- One of two members that stiffen a 2 mm aluminium equipment tray, which sticks out forward from a drone's frame.
- Datum: the first fixing, y forward, x across, z = 0 at the tray's underside; mm.
- Frame: M4 threads above the tray at y = 0 and 26; the frame's edge is at y = 33.
- Above the tray: an electronics box with M3 threads at y = 103 and 159, and a post with an M4 thread at y = 181. All are screwed from below, through tray and member.
- A camera bracket lies under the tray, on one side, from x = 12 inward.
- Load: about 0.55 kg per member, centred near y = 153.
- The rotors shake it at up to 87 Hz; the tray must not resonate below that.
- Damp air. 400 a year.

Stiffness decides here, not strength. At 3 g the load bends the member with about 2 N·m, which is 6 MPa. The bare tray, though, would bounce at roughly 24 Hz, right among the rotors' frequencies.

A stock channel of 20 × 20 × 2 mm has a second moment of about 4500 mm⁴. Over the 127 mm from the last frame screw to the load it gives 460 N/mm, and with 0.55 kg about 145 Hz. That needs a tap test, since screws and tray give a little.

The channel's back lies flat on the tray and its legs point down, so a driver reaches every screw between them. At 20 mm wide it stays 2 mm clear of the bracket.

It is sawn to 198 mm and drilled: 4.5 mm at y = 0, 26 and 181, and 3.4 mm at 103 and 159. Two screws on the frame, 26 mm apart, hold its root against tilting. It is anodised against damp.

The model, in CadQuery:

```python
"""Stiffener. Its back lies under the tray, at z = 0. Here y counts from the drone's middle, so the first fixing is at y = 247."""

import cadquery as cq

CLEAR = {3: 3.4, 4: 4.5, 5: 5.5, 6: 6.6, 8: 9.0}  # ISO 273, medium
CROSS_Y = 260
PORT_Y = 13
PROP_Y = 428
STIFFENER, STIFFENER_SPAN = (20, 20, 2), (240, 438)  # channel under the tray
MODULE_Y = 378
MODULE_SCREW_Y = 28

wide, high, wall = STIFFENER
start, end = STIFFENER_SPAN
base = cq.Workplane("XY", origin=(0, start, -high))
channel = (
    base.box(wide, end - start, high, centered=(True, False, False))
    .cut(base.box(wide - 2 * wall, end - start, high - wall, centered=(True, False, False)))
    .faces(">Z")
    .workplane(origin=(0, 0, 0))
    .pushPoints([(0, y) for y in (CROSS_Y - PORT_Y, CROSS_Y + PORT_Y, PROP_Y)])
    .hole(CLEAR[4])
    .pushPoints([(0, y) for y in (MODULE_Y - MODULE_SCREW_Y, MODULE_Y + MODULE_SCREW_Y)])
    .hole(CLEAR[3])
)

result = channel
```
